Two electric latches lock the lids of an insulated box, and need a firm seat at the box's top edge, where there is only a 3 mm plastic rim on foam; the outer wall is 0.6 mm steel sheet bonded to foam. From the seam between the lids and the wall's outer face, the latches sit 50 mm to either side, each held by two M4 screws 64 mm apart in a line 22 mm inboard, and the lids' gaskets begin 61 mm inboard. A hand pulling at a lid's edge and the squeezed gasket together lift one bolt with up to 320 N, about 47 mm inboard of the wall; the place is damp, the rim can be notched at its edge, and 1,500 are needed a year.

The lifting force has to reach the steel wall, since neither rim nor foam can hold a screw. So I bend an angle over the box's edge from 3 mm S235: a shelf on the rim for the latches, and a leg down the wall, riveted to it.

The shelf reaches 40 mm inboard, which carries the latches and stays clear of the gaskets. The bend's inner radius of 3 mm would ride on the rim's corner, so the rim's edge is notched there, 186 mm long and 3 mm deep. Both latches share one plate, 184 mm long, so they stay in line. Its four holes are tapped M4, because no nut could be reached underneath.

The leg ends 68 mm below the rim's top and has four 4.2 mm rivet holes, two high and wide apart, two lower and closer. Upward pull would share out at 80 N a rivet, but one bolt pulls 50 mm to the side of the plate's middle, and that twist brings the nearer upper rivet to about 170 N. The shelf also tries to tip: 320 N × 48 mm is held by the upper pair over about 43 mm, some 360 N together, while the leg's foot presses on the wall. If the foot presses mostly below the pulled latch, the nearer rivet takes 120/140 of that, about 310 N. A rivet's 5.6 mm blind head tears through 0.6 mm sheet of 270 N/mm² at about 5.6 × 0.6 × 270 = 900 N, so the sheet does not tear. Whether it also stays bonded to the foam around that rivet is open: before the series starts, one bolt of a finished box must be lifted repeatedly with 320 N, and the sheet must not come loose. The plate is zinc plated.

The model, in OpenSCAD:

```openscad
// Latch plate.
//
// An angle over the box's edge: both latches are screwed to its shelf, and its leg is riveted to the wall.
// The lids' seam lies at x = 715, the wall's outer face at y = 325 and the rim's top at z = 968; inboard is -y.

$fn = 96;

RIVET_HOLE = 4.2;
WALL = 3;
LID_SEAM = 715;
BOX_Y = 325;
BOX_Z = [397, 965];
RIM_Z = BOX_Z[1] + WALL;
LATCH_X = [665, 765];
LATCH_Y = 303;

// the plate's thickness; its length, shelf and leg
ANCHOR_T = 3;
LATCH_PLATE = [184, 40, 68];
LATCH_RIVETS = [[-70, 948], [70, 948], [-25, 914], [25, 914]];
LATCH_SCREWS = [for (x = LATCH_X, u = [-32, 32]) [x + u, LATCH_Y]];

// Quarter circle from +x to +y.
function arc(centre, r, n = $fn / 4) =
    [for (i = [0:n]) centre + r * [cos(90 * i / n), sin(90 * i / n)]];

function reversed(points) = [for (i = [len(points) - 1:-1:0]) points[i]];

// Drills a hole at each place, depth to either side of it.
module bore(places, turn, d, depth = 12) {
    for (at = places)
        translate(at) rotate(turn) cylinder(d = d, h = 2 * depth, center = true);
}

// Section of the angle, y to the right and z up, with the inner radius r at its bend.
module angle_section(shelf, leg, t, r) {
    bend = [BOX_Y - r, RIM_Z - r];
    polygon(concat(
        arc(bend, r + t),
        [[BOX_Y - shelf, RIM_Z + t], [BOX_Y - shelf, RIM_Z]],
        reversed(arc(bend, r)),
        [[BOX_Y, RIM_Z - leg], [BOX_Y + t, RIM_Z - leg]]
    ));
}

module latch_plate() {
    length = LATCH_PLATE[0];
    y = BOX_Y + ANCHOR_T / 2;
    z = RIM_Z + ANCHOR_T / 2;
    difference() {
        translate([LID_SEAM - length / 2, 0, 0])
            rotate([90, 0, 90])
                linear_extrude(height = length)
                    angle_section(LATCH_PLATE[1], LATCH_PLATE[2], ANCHOR_T, ANCHOR_T);
        bore([for (at = LATCH_SCREWS) [at[0], at[1], z]], [0, 0, 0], 4);
        bore([for (at = LATCH_RIVETS) [LID_SEAM + at[0], y, at[1]]], [90, 0, 0], RIVET_HOLE);
    }
}

latch_plate();
```
